- White front of an inset drawer, covered with open cane webbing. 4,500 a year.
- Datum: middle of the width, lower edge.
- The opening is 864 mm wide. Three fronts share 652 mm of height, with even gaps of 2 to 3 mm.
- The cane is 1.6 mm thick. Its edges are tucked into the front under square-ended splines 3 mm wide and 6 mm deep, glued in.
- A pull sits at mid-height over the cane, on two 4 mm screws 64 mm apart, driven from inside. Load 200 N.
- Drawer sides, 12 mm thick, butt behind at ±412.9 mm. They take cam bolts 53 and 133 mm up, and a 6 mm dowel 93 mm up. One more bolt sits in the middle, 17 mm up.
- The 6 mm drawer bottom, 824.2 mm wide, enters 5.2 mm, centred about 29 mm up.
- Bedroom air, dry to damp. Thickness up to 20 mm.

With gaps this small, the front must not grow with the seasons. Solid ash of this height could move over 2 mm, so it is 18 mm MDF, painted before caning. At 859 x 214 mm, every gap is 2.5 mm.

The board stays solid behind the cane, because the pull needs something to screw through. The cane field is 786 x 130 mm. A groove runs round it, 4.6 mm wide for cane plus spline, and 8 mm deep for the spline, the turned-under cane and 0.4 mm of glue. Inside it the face is sunk 1.6 mm, so the cane lies level with the border. A 3 mm drill clears the groove's corners for the square spline ends.

The drawer bottom's groove, in the rear face, is 6.8 mm wide and 6 mm deep. It lies 9 mm below the cane groove, so the two never thin the board at the same place. It stops short of the ends. The outer edges are rounded by 1 mm.

The part in CadQuery (millimetres):

```python
"""Drawer front."""

import cadquery as cq

WIDTH = 900
HEIGHT = 785
BOARD = 18
GROOVE_D, GROOVE_PLAY = 6, 0.8
FRAME_T = 15
LEG_H = 98
PAD_T = 2
DRAWERS, GAP, FRONT_EASE = 3, 2.5, 1
FIELD_W, FIELD_H = 786, 130
CANE_T, GLUE_ROOM = 1.6, 0.4
SPLINE_W = 3
SPLINE_D = 6
RELIEF_D, RELIEF_IN = 3, 1  # the groove's corners are drilled out for the square ends of the splines
PULL_CENTRES = 64
WALL = 12
BOX_LIFT = 8
BOX_CAM_Z = (45, 125)
BOX_SLIDE_Z = 85
BOTTOM_T = 6
SLIDE_T = 13.1
BOLT_THREAD_L = 11
DOWEL_D = 6
DOWEL_IN_FACE = 12
FRAME_Z = PAD_T + LEG_H
CASE_Z, TOP_Z = FRAME_Z + FRAME_T, HEIGHT - BOARD
INNER_W, SIDE_H = WIDTH - 2 * BOARD, TOP_Z - CASE_Z
TUCK = GROOVE_D - GROOVE_PLAY
FRONT_W, FRONT_H = INNER_W - 2 * GAP, (SIDE_H - (DRAWERS + 1) * GAP) / DRAWERS
CANE_W, CANE_H = FIELD_W - 2 * SPLINE_W, FIELD_H - 2 * SPLINE_W
ISLAND_W, ISLAND_H = CANE_W - 2 * CANE_T, CANE_H - 2 * CANE_T
FIELD_D = SPLINE_D + CANE_T + GLUE_ROOM
BOX_IN_W = INNER_W - 2 * (SLIDE_T + WALL)
WALL_X = (BOX_IN_W + WALL) / 2
BOTTOM_W = BOX_IN_W + 2 * TUCK
BOTTOM_Z = BOARD + (BOTTOM_T + GROOVE_PLAY) / 2
HANDS = (-1, 1)
BOLT_PILOT_D = 3.5
SCREW = 4
GROOVE_W = BOTTOM_T + GROOVE_PLAY

field = cq.Workplane("XZ", origin=(0, 0, FRONT_H / 2))
back = cq.Workplane(cq.Plane(origin=(0, BOARD, 0), xDir=(-1, 0, 0), normal=(0, 1, 0)))

front = (
    cq.Workplane("XY")
    .box(FRONT_W, BOARD, FRONT_H, centered=(True, False, False))
    .edges()
    .fillet(FRONT_EASE)
)

# cane field: spline groove, sunk island and corner reliefs
front = (
    front.copyWorkplane(field)
    .rect(FIELD_W, FIELD_H)
    .rect(ISLAND_W, ISLAND_H)
    .cutBlind(-FIELD_D)
    .copyWorkplane(field)
    .rect(ISLAND_W, ISLAND_H)
    .cutBlind(-CANE_T)
    .rarray(FIELD_W - 2 * RELIEF_IN, FIELD_H - 2 * RELIEF_IN, 2, 2)
    .hole(RELIEF_D, FIELD_D)
)

# back: bottom groove, cam bolt pilots, dowel holes and countersunk screw holes
front = (
    front.copyWorkplane(back)
    .pushPoints([(0, BOX_LIFT + BOTTOM_Z)])
    .slot2D(BOTTOM_W + 2 * GROOVE_W, GROOVE_W)
    .cutBlind(-GROOVE_D)
    .pushPoints([(h * WALL_X, BOX_LIFT + z) for h in HANDS for z in BOX_CAM_Z] + [(0, BOX_LIFT + BOARD / 2)])
    .hole(BOLT_PILOT_D, BOLT_THREAD_L + 2)
    .pushPoints([(h * WALL_X, BOX_LIFT + BOX_SLIDE_Z) for h in HANDS])
    .hole(DOWEL_D, DOWEL_IN_FACE)
    .pushPoints([(h * PULL_CENTRES / 2, FRONT_H / 2) for h in HANDS])
    .cskHole(SCREW + 0.5, 2 * SCREW, 90)
)

result = front
```
